We need the running surface for the small rollers of an omniwheel. Six rollers together have to make one round wheel of 40 mm diameter, each covering 60 degrees of it.

Take the middle of the roller on its own axis as zero. That axis lies square to the wheel's axis and 13.25 mm from it. The surface goes on a hard plastic sleeve, 5.1 mm across and 20.2 mm long, whose middle 10 mm has a knurl that stands 0.1 mm higher. The sleeve's ends rub on the wheel's lugs; the running surface must not. There is room for a radius of 7.2 mm at the middle and 4.3 mm at the ends.

It has to grip a hard indoor floor under 7 N, with up to 6 N along the wheel's rim, and roll freely sideways. Eighteen a year.

Grip calls for something rubbery, and a round wheel calls for an exact outline. TPU rod of about 80 Shore A is the choice for both: it is soft enough to grip well and can still be turned with a sharp tool. Eighteen pieces don't justify a mould.

The grip isn't proved yet. 6 N under 7 N takes a friction coefficient of 6 / 7 = 0.86, and polyurethane on a dry, hard floor gives roughly 0.5 to 1, the softer grades the most. So before the eighteen are turned, press a piece of the rod on the floor with 7 N and pull it: it has to hold 6 N. If it slips sooner, take a softer rod.

The outline is an arc of the wheel's own 20 mm radius. To cover 60 degrees of that circle, the barrel has to be 2 x 20 x sin 30 = 20 mm long. With the axis 13.25 mm out, it comes to 13.5 mm across in the middle and 8.1 mm at the ends.

The length also leaves the sleeve 0.1 mm proud at each end, so the soft material never drags on the lugs.

The bore is a plain 5 mm. It stretches over the 5.1 mm sleeve, and the knurl bites into it, so no glue is needed. At the ends 1.6 mm of wall is left round the bore.

CAD program (build123d, mm):

```python
"""Roller tread."""

import math
from build123d import *

WHEEL_D = 40
ROLLER_D, ROLLER_L = 13.5, 20
ROLLER_AT = (WHEEL_D - ROLLER_D) / 2
TREAD_BORE = 5


def barrel_radius(along):
    """A roller's radius at a distance from its middle: its outline lies on the wheel's circle."""
    return math.sqrt((WHEEL_D / 2) ** 2 - along**2) - ROLLER_AT


half = ROLLER_L / 2
with BuildPart() as tread:
    with BuildSketch(Plane.XZ):
        with BuildLine():
            Polyline((barrel_radius(half), half), (TREAD_BORE / 2, half), (TREAD_BORE / 2, -half), (barrel_radius(half), -half))
            ThreePointArc((barrel_radius(half), -half), (ROLLER_D / 2, 0), (barrel_radius(half), half))
        make_face()
    revolve(axis=Axis.Z)

result = tread.part
```
